- One wheel for every place inside a mower's rubber tracks: road wheel, idler and top roller.
- Running diameter 120 mm.
- It rolls between two rows of guide lugs on the track, 38 mm apart and 16 mm high.
- It turns on a fixed axle, on two sealed 6204 bearings (20 x 47 x 14 mm). Their outer faces are 56 mm apart, and the axle is 25 mm thick between them.
- The supports beside it are at least 72 mm apart.
- Load: up to 4.1 kN, when the whole machine rests on one wheel. Speed: 230 rpm.
- Grit, mud, water and stones.
- 3,000 a year.

The tread is 34 mm wide, which leaves 2 mm to each row of lugs. The hub has to be 56 mm wide for the bearings, but at 62 mm diameter it stays 13 mm inside the tips of the lugs.

Rim, web and hub are a shape for casting; turned from solid, most of the metal between rim and hub would become swarf. At 3,000 a year a sand-casting pattern pays. Grey iron also stands up to grit. The rim is 7 mm at its edge and the web 8 mm, so they cool alike. All drawn faces have 2 degrees of draft, and the web's corners a 3 mm radius.

Tread, hub faces and bearing seats are then turned. The seats are 46.98 mm for a light press fit on the 47 mm rings. A 41 mm bore between them leaves a shoulder for each bearing and clears the axle. One seat is 0.2 mm deeper: its bearing stops on the axle's shoulder, 0.2 mm short of the wheel's, which keeps the bearings from being squeezed. As the rings are pressed in, the wheel has no end float beyond the bearings' own play.

The part in build123d (millimetres):

```python
"""Wheel. Cast in iron. Runs between the track's guide lugs, shut in between two 6204 bearings, with a gap of 0.2 mm behind one outer ring."""

from math import acos, radians, sin, tan
from build123d import *

WHEEL_D = 120
WHEEL_W = 34
WHEEL_HUB_W = 56
BEARING_W = 14
WHEEL_HUB_D, WHEEL_RIM, WHEEL_WEB, WHEEL_DRAFT, WHEEL_SEAT = 62, 7, 8, 2, 46.98


def outline(plane, corners):
    """A polygon; a third number rounds that corner."""
    points, edges, ends = [Vector(*c[:2]) for c in corners], [], []
    for k, p in enumerate(points):
        if len(corners[k]) == 2:
            ends.append((p, p))
            continue
        a, b = (points[k - 1] - p).normalized(), (points[(k + 1) % len(points)] - p).normalized()
        half, r = acos(a.dot(b)) / 2, corners[k][2]
        ends.append((p + a * (r / tan(half)), p + b * (r / tan(half))))
        edges.append(Edge.make_three_point_arc(ends[-1][0], p + (a + b).normalized() * (r / sin(half) - r), ends[-1][1]))
    edges += [Edge.make_line(ends[k - 1][1], ends[k][0]) for k in range(len(ends)) if (ends[k - 1][1] - ends[k][0]).length > 1e-6]
    face = Face(Wire(edges))
    return plane * (face if face.normal_at().Z > 0 else -face)


def wheel_section(stock=0):
    """Rim, web and hub of the cast wheel as (diameter, z), from the edge of the rim to the end of the hub, with so much stock for turning."""
    hub, rim, web, lean = WHEEL_HUB_W / 2 + stock, WHEEL_W / 2, WHEEL_WEB / 2, 2 * tan(radians(WHEEL_DRAFT))
    inside = WHEEL_D - 2 * WHEEL_RIM
    return [(inside, rim, 1.5), (inside - lean * (rim - web), web, 3), (WHEEL_HUB_D + lean * (WHEEL_HUB_W / 2 - web), web, 3), (WHEEL_HUB_D - lean * stock, hub)]


hub, seat = WHEEL_HUB_W / 2, WHEEL_HUB_W / 2 - BEARING_W
half = [(WHEEL_D, WHEEL_W / 2 - 1.5), (WHEEL_D - 3, WHEEL_W / 2), *wheel_section(), (WHEEL_SEAT + 1.6, hub), (WHEEL_SEAT, hub - 0.8)]
corners = [*half, (WHEEL_SEAT, seat), (41, seat), (41, 0.2 - seat), (WHEEL_SEAT, 0.2 - seat), *[(c[0], -c[1], *c[2:]) for c in reversed(half)]]
with BuildPart() as wheel:
    revolve(outline(Plane.XZ, [(c[0] / 2, *c[1:]) for c in corners]), Axis.Z)

result = wheel.part
```
